- Purpose: pass the weight on a balance's pan from an upright-moving hanger to the short arm of a lever, without friction.
- Upper end: flat seat on the lever, M2.5 screw 4.6 mm above the upper hinge line.
- Lower end: flat seat on the hanger, M2.5 screw 4.6 mm below the lower hinge line. The two seats bear on opposite faces of the piece.
- The hinge lines are 16 mm apart; each seat ends 1.5 mm from its line. Washers are 6 mm across.
- The lever tilts 0.71° either way. The hanger may also stand slightly out of line, and the piece must not push it sideways.
- Pull: up to 5 N.
- A strong magnet is close by and must not act on it.
- Yearly need: 3,000.

One hinge would follow the lever's tilt but would force the hanger sideways if the two are out of line. So the strip has two waists, 16 mm apart, and works as a link with a hinge at each end.

It is blanked from mill-hardened beryllium copper, which is non-magnetic and elastic. At 0.1 mm thick and 2.5 mm wide, a waist carries 5 N at 5 / 0.25 = 20 MPa, and the tilt adds about 30 MPa. Both are far below what the hardened strip bears, so it can stay this thin and soft.

Between the waists the strip returns to its full 6.5 mm, so that it bends more sharply at the hinge lines than in the middle; the lever's effective arm then stays close to where it was set. The same width under the washers gives the 2.7 mm holes enough metal round them. Overall it is 31.7 mm long.

The model, in OpenSCAD:

```openscad
// Coupling flexure.

$fn = 96;

FLEX_T = 0.1;
FLEX_W = 6.5;
FLEX_HOLE = 4.6;   // hole from the hinge
FLEX_FREE = 1.5;   // seat edge from the hinge
FLEX_WAIST = 2.5;
PIVOT_Z = 48.5;
LINK_Z = 32.5;
FLEX_BORE = 2.7;
eps = 0.01;

function unit(v) = v / norm(v);

// The arc of radius r that rounds corner p between its neighbours a and b.
function arc(a, p, b, r) =
    let (
        u = unit(a - p),
        w = unit(b - p),
        h = acos(u * w) / 2,
        c = p + unit(u + w) * r / sin(h),
        s = p + u * r / tan(h) - c,
        start = atan2(s[1], s[0]),
        turn = sign(cross(w, u)) * (180 - 2 * h),
        n = $fn / 4
    )
    [for (i = [0 : n]) c + r * [cos(start + turn * i / n), sin(start + turn * i / n)]];

function xy(p) = [p[0], p[1]];

// A face from corners [u, v, radius].
module rounded(points) {
    n = len(points);
    polygon([
        for (i = [0 : n - 1])
            each arc(xy(points[(i + n - 1) % n]), xy(points[i]), xy(points[(i + 1) % n]), points[i][2])
    ]);
}

function mirrored(half) = concat(
    half,
    [for (i = [len(half) - 1 : -1 : 0]) [-half[i][0], half[i][1], half[i][2]]]
);

// A flexure along y, waisted at each hinge: its corners and its two holes.
function strip(hinges) =
    let (
        holes = [[0, hinges[0] - FLEX_HOLE], [0, hinges[len(hinges) - 1] + FLEX_HOLE]],
        x = FLEX_W / 2,
        waists = [
            for (y = hinges) each [
                [x, y - FLEX_FREE, 0.3],
                [FLEX_WAIST / 2, y - FLEX_FREE, 1],
                [FLEX_WAIST / 2, y + FLEX_FREE, 1],
                [x, y + FLEX_FREE, 0.3]
            ]
        ]
    )
    [mirrored(concat([[x, holes[0][1] - x, 0.5]], waists, [[x, holes[1][1] + x, 0.5]])), holes];

COUPLING = strip([LINK_Z - PIVOT_Z, 0]);

module leaf(corners, holes) {
    difference() {
        linear_extrude(FLEX_T)
            rounded(corners);
        for (p = holes)
            translate([p[0], p[1], -eps])
                cylinder(d = FLEX_BORE, h = FLEX_T + 2 * eps);
    }
}

leaf(COUPLING[0], COUPLING[1]);
```
